We need the shaft that carries torque from a hollow gearbox to the toothed pulley of a belt-driven linear track. Zero is the pulley's mid-plane; minus is the gearbox side.

- Pulley: 58 mm long, bore 25 mm, keyway 8 mm wide. It must not move along the shaft.
- Two 6004 bearings (20 x 42 x 12), inner faces at -68 and +68. Their outer rings begin at 27.5 mm diameter.
- Gearbox: bore 19 mm from -85 to -170, keyway 6 mm wide. An M6 screw and washer at its outer face hold the shaft endways.
- The shaft goes in from the gearbox side, through 50 mm holes in the beam and through the waiting pulley.

The belt, 50 mm wide, pulls across the pulley with 3,000 N, and with up to 4,300 N at the drive's peak. Torque reaches 61 N m in either direction. Dry, indoors. 200 a year.

Bending under the belt sets the middle. At the peak each bearing takes 2,150 N at 74 mm, which leaves 2,150 x (74 - 12.5) = 132 N m at the pulley's centre. On 25 mm with a keyway 4 mm deep that is about 106 MPa, reversing each turn, so I choose C45, turned from both ends.

All steps follow the way in. The gearbox end is 19 mm, then comes a 20 mm bearing seat, then a 30 mm collar that ends at -29 and stops the pulley. Beyond it the shaft is 24.98 mm, so the pulley slides on, and a circlip groove at +29 locks it. The collar drops to 25 mm for the last 6 mm before the bearing, because 30 mm would rub the outer ring.

The journals are 20.01 mm, a light press. At 61 N m the keyed 19 mm end sees about 50 MPa of shear. An M6 thread 16 mm deep in that end takes the washer's screw.

The model, in OpenSCAD:

```openscad
// Drive shaft.

$fn = 96;
eps = 0.01;

PITCH = 1;  // M6
LEAD_IN = 0.5;
PRESS = 0.02;
SLIP = 0.02;

BEAM = 150;
HALF = BEAM / 2;
PULLEY_W = 58;
SHAFT_D = 25;
JOURNAL_D = 20;
COLLAR_D = 30;
STUB_D = 19;
GROOVE_D = 23.9;  // DIN 471
GROOVE_W = 1.3;
// DIN 6885 A: w, h, l, deep, x
PULLEY_KEY = [8, 7, 45, 4, 0];
GEARBOX_KEY = [6, 6, 50, 3.5, -128];
BALL_6004 = [20, 42, 12];
JOURNAL_X = 68;
FLANGE_T = 10;
GEAR_W = 85;

GEAR_X = -HALF - FLANGE_T;
SHAFT_END = GEAR_X - GEAR_W;
JOURNAL_END = JOURNAL_X + BALL_6004[2];

STUB_R = (STUB_D - SLIP) / 2;
JOURNAL_R = JOURNAL_D / 2 + PRESS / 4;
PULLEY_R = (SHAFT_D - SLIP) / 2;

SHAFT_SECTION = [
    [0, SHAFT_END, 0],
    [STUB_R, SHAFT_END, LEAD_IN],
    [STUB_R, GEAR_X + 1, 0],
    [JOURNAL_R, GEAR_X + 1, 0.3],
    [JOURNAL_R, -JOURNAL_X, 0],
    [SHAFT_D / 2, -JOURNAL_X, LEAD_IN],
    [SHAFT_D / 2, -JOURNAL_X + 6, 0],
    [COLLAR_D / 2, -JOURNAL_X + 6, LEAD_IN],
    [COLLAR_D / 2, -PULLEY_W / 2, LEAD_IN],
    [PULLEY_R, -PULLEY_W / 2, 0],
    [PULLEY_R, JOURNAL_X, LEAD_IN],
    [JOURNAL_R, JOURNAL_X, 0],
    [JOURNAL_R, JOURNAL_END, LEAD_IN],
    [0, JOURNAL_END, 0]
];

function xy(p) = [p[0], p[1]];

// The point at a distance c from a, on the way to b.
function toward(a, b, c) = a + c * (b - a) / norm(b - a);

// The points of a closed outline; a corner [r, z, c] is broken by c.
function chamfered(corners) = let (n = len(corners)) [
    for (i = [0 : n - 1])
        let (
            here = xy(corners[i]),
            c = corners[i][2],
            before = xy(corners[(i + n - 1) % n]),
            after = xy(corners[(i + 1) % n])
        )
        each c > 0 ? [toward(here, before, c), toward(here, after, c)] : [here]
];

// A half section [r, z] revolved about z.
module turned(corners) {
    rotate_extrude()
        polygon(chamfered(corners));
}

module ring(d, bore, low, high) {
    translate([0, 0, low])
        linear_extrude(high - low)
            difference() {
                circle(d = d);
                circle(d = bore);
            }
}

module make_key(key) {
    w = key[0];
    l = key[2];
    linear_extrude(key[1])
        hull()
            for (side = [-1, 1])
                translate([0, side * (l - w) / 2])
                    circle(d = w);
}

module key_seat(d, key) {
    translate([0, d / 2 - key[3], key[4]])
        rotate([-90, 0, 0])
            make_key(key);
}

// A blind tapped hole, up from z = 0, with the core drilled two pitches deeper.
module tapped_hole(d, depth, pitch) {
    translate([0, 0, -eps]) {
        cylinder(d = d, h = depth + eps);
        cylinder(d = d - pitch, h = depth + 2 * pitch + eps);
    }
}

difference() {
    turned(SHAFT_SECTION);
    ring(COLLAR_D, GROOVE_D, PULLEY_W / 2, PULLEY_W / 2 + GROOVE_W);
    key_seat(SHAFT_D, PULLEY_KEY);
    key_seat(STUB_D, GEARBOX_KEY);
    translate([0, 0, SHAFT_END])
        tapped_hole(6, 16, PITCH);
}
```
